Each front caster of a robot that weighs 226 kg loaded bolts up under a seat at the end of a steel beam, and that seat is the piece to design. Taking the beam's centreline as datum, the caster's M12 stem stands 5 mm to the rear, and its round head, 60 mm in diameter, bears from below. Two upright steel gussets, 4 mm thick and 47 mm long, stand on the seat with their inner faces 20 mm before and behind the centreline. Hitting a sill, the caster pushes up with 1.2 kN and puts 110 N m fore and aft into the seat. Left and right together need 600 a year.

The stem pulls on the seat between the two gussets, so this is a short plate in bending. The moment levers the caster's head about its rim. To the rear the plate ends 28 mm from the stem, just inside that rim, so the stem pulls with 110/0.028 = 3.9 kN.

The head presses up behind the rear gusset, which bends the plate the same way as the stem's pull. Across the 40 mm between them the gussets hold the moment with 110/0.04 = 2.75 kN each, and at the stem, 25 mm from the front one, that gives 2.75 × 25 = 69 N m. A plate 60 mm wide with a 13 mm hole leaves 47 mm. At 8 mm thickness the stress is about 137 MPa, against 235 for S235.

The plate is 66 mm long fore and aft. The gussets' outer faces are 48 mm apart, so 9 mm remains beyond each for a fillet weld.

Laser cutting makes outline and hole in one step, with 6 mm corners. The hole lies 5 mm off the middle and the plate is symmetrical from left to right, so both ends of the beam use the same piece.

The model, in build123d:

```python
"""Rocker plate. The caster's stem stands a little behind the beam's middle."""

from build123d import *

CLEAR = {3: 3.4, 4: 4.5, 5: 5.5, 6: 6.6, 8: 9, 12: 13}  # clearance holes; a tapped hole is drawn at its major diameter
THICK = 4
CASTER_Y = 245
ROCKER_PLATE, ROCKER_PLATE_T = (60, 66), 8  # the seat of each front caster
BULKHEAD_Y = 218
BULKHEAD_FOOT_Y = 278
BULKHEAD_FACE = BULKHEAD_Y + THICK
ROCKER_Y = -(BULKHEAD_FOOT_Y + BULKHEAD_FACE) / 2


def drill(places, d, depth=20):
    """Holes from each place down its own z."""
    with Locations(*places):
        Cylinder(d / 2, depth, align=(Align.CENTER, Align.CENTER, Align.MAX), mode=Mode.SUBTRACT)


with BuildPart() as plate:
    with BuildSketch():
        RectangleRounded(*ROCKER_PLATE, 6)
    extrude(amount=ROCKER_PLATE_T)
    drill([Pos(0, -CASTER_Y - ROCKER_Y, ROCKER_PLATE_T)], CLEAR[12])

result = plate.part
```
